A robot's cables rise through the middle of its greased swing reducer. A fixed tube must keep grease and moving parts away from them.

- Datum: the reducer's lower face, z upward.
- The reducer's bore is 76 mm from z = 0 to 90. Above it a gear with a 73 mm bore turns at up to 1,050 rpm, up to z = 167.
- A 70 × 98 shaft seal sits at z = 170 to 180 and turns round the tube at 30 rpm. Above it is a 76 mm hole up to about z = 190, then free space, except on one side: there the hole ends at z = 194, and above it a wall that turns with the seal comes within 32 mm of the axis.
- The lower face has four M5 threads, 10 mm deep, on a 96 mm circle. Below it a 124 mm round space is free.
- No grease may creep out at the bottom.
- The cable bundle is 31 mm thick and twists half a turn each way.
- 300 a year.

The seal fixes the outside at 70 mm, and that leaves 1.5 mm all round to the spinning gear. The tube is turned from C45 hollow bar. The seal track is cut in the first chucking and runs up to z = 186, clear of the seal, then tapers to 66 mm at z = 192 to lead the lip on. An end of 68 mm would be 2 mm too thick: a seal for a 70 mm shaft wants a lead-in from 66 mm. The taper alone isn't enough. With a spigot only up to z = 12, the tube would meet the lip while the spigot was still 22 − 12 = 10 mm short of the bore, up to 1.5 mm off centre in the gear. Even a 66 mm end then reaches 34.5 mm from the axis, and the free lip stands at about 34 mm, so the end could catch and tear it. So the spigot runs up to z = 60. It is 60 − 22 = 38 mm deep in the bore when the tube's end meets the lip, and its play of 0.06 mm lets that end stray by only about 0.06 × 151 / 38 = 0.24 mm. The end then reaches 33 + 0.24 = 33.24 mm from the axis and enters inside the lip. At 30 rpm the lip sees only 0.11 m/s.

Above the spigot the wall is 5 mm, which gives the cables a 60 mm bore, nearly twice the bundle. Both mouths are chamfered, since the cables move against them.

At the bottom a 112 mm flange, 5 mm thick, takes the four screws. A spigot of 75.94 mm centres the tube in the reducer. Its groove, 72.8 mm in diameter, holds a 2 mm O-ring in a gap of (76 − 72.8) / 2 = 1.6 mm. That squeezes it by 20% and closes the lower way out. The surface is blackened.

CAD program (OpenSCAD, mm):

```openscad
// Cable tube.

$fn = 192;
eps = 0.01;

bore = 76;

// The spigot is long enough to centre the tube before its tapered end meets the seal's lip
cable_tube_profile = [
    [32, -5], [55.5, -5], [56, -4.5], [56, 0], [37.97, 0], [37.97, 60],
    [35, 63], [35, 186], [33, 192], [31.5, 192], [30, 190.5], [30, -3]
];
cable_tube_groove_d = 72.8;  // O-ring 72 x 2, squeezed by 20%
cable_tube_groove_span = [5, 7.65];

flange_thickness = 5;
hole_pcd = 96;
hole_count = 4;
hole_start = 45;
clearance = 5.5;  // M5

module tube(bore, outside, span) {
    rotate_extrude()
        translate([bore / 2, span[0]])
            square([(outside - bore) / 2, span[1] - span[0]]);
}

module cable_tube_holes() {
    for (k = [0 : hole_count - 1])
        rotate([0, 0, hole_start + 360 * k / hole_count])
            translate([hole_pcd / 2, 0, -flange_thickness - eps])
                cylinder(d = clearance, h = flange_thickness + 2 * eps);
}

difference() {
    rotate_extrude() polygon(cable_tube_profile);
    tube(cable_tube_groove_d, bore, cable_tube_groove_span);
    cable_tube_holes();
}
```
